A hand-cranked screw raises the column of a rehabilitation machine. Its bronze nut must be held at the top of a fixed upright pipe, and this part joins the two.

Take the screw's axis as datum. The pipe is 6061, 50 outside and 40 inside, and ends square, 12 mm below the plane on which the nut's flange must rest. The nut has a body 32 in diameter that hangs 30 mm below that plane, into the pipe, and a flange 62 in diameter and 10 thick with four 5.5 mm holes on a 48 mm circle. The nut must be replaceable.

The load is 0.8 kN downward and about 2 N m of screw friction. The moving column passes outside, its nearest inner wall 37 mm from the axis. Indoors, dry. Ten a year.

This is a ring between a pipe and a nut, so it is turned from 6061 bar, the pipe's own alloy, and TIG welded to the pipe's end. The given height makes it 12 mm thick.

The outside is 70 mm. That leaves a 10 mm ledge round the pipe for the weld and still clears the moving column by 2 mm. The 32.5 mm bore gives the nut's body 0.25 mm a side, so a little weld distortion doesn't bind it.

Four M5 threads on the 48 mm circle hold the nut, which can then be changed from above. An M5x20 screw through the nut's flange engages 10 mm, twice its diameter, which suits aluminium. It stops 2 mm short of the pipe's end, over which the holes partly lie. They also reach 1.5 mm beyond the pipe's outside, where the weld runs, so they are drilled and tapped after welding, with a bottoming tap.

The part in CadQuery (millimetres):

```python
"""Nut flange. The screw's axis is the z axis, z = 0 is the floor, and the nut's flange rests at z = NUT_Z."""

import cadquery as cq

NUT_Z = 430
NUT_FLANGE_T = 12

flange = (
    cq.Workplane("XY", origin=(0, 0, NUT_Z - NUT_FLANGE_T))
    .circle(70 / 2)
    .circle(32.5 / 2)
    .extrude(NUT_FLANGE_T)
    .faces(">Z")
    .workplane(origin=(0, 0, NUT_Z))
    .polarArray(48 / 2, 45, 360, 4)
    .hole(5)
)

result = flange
```
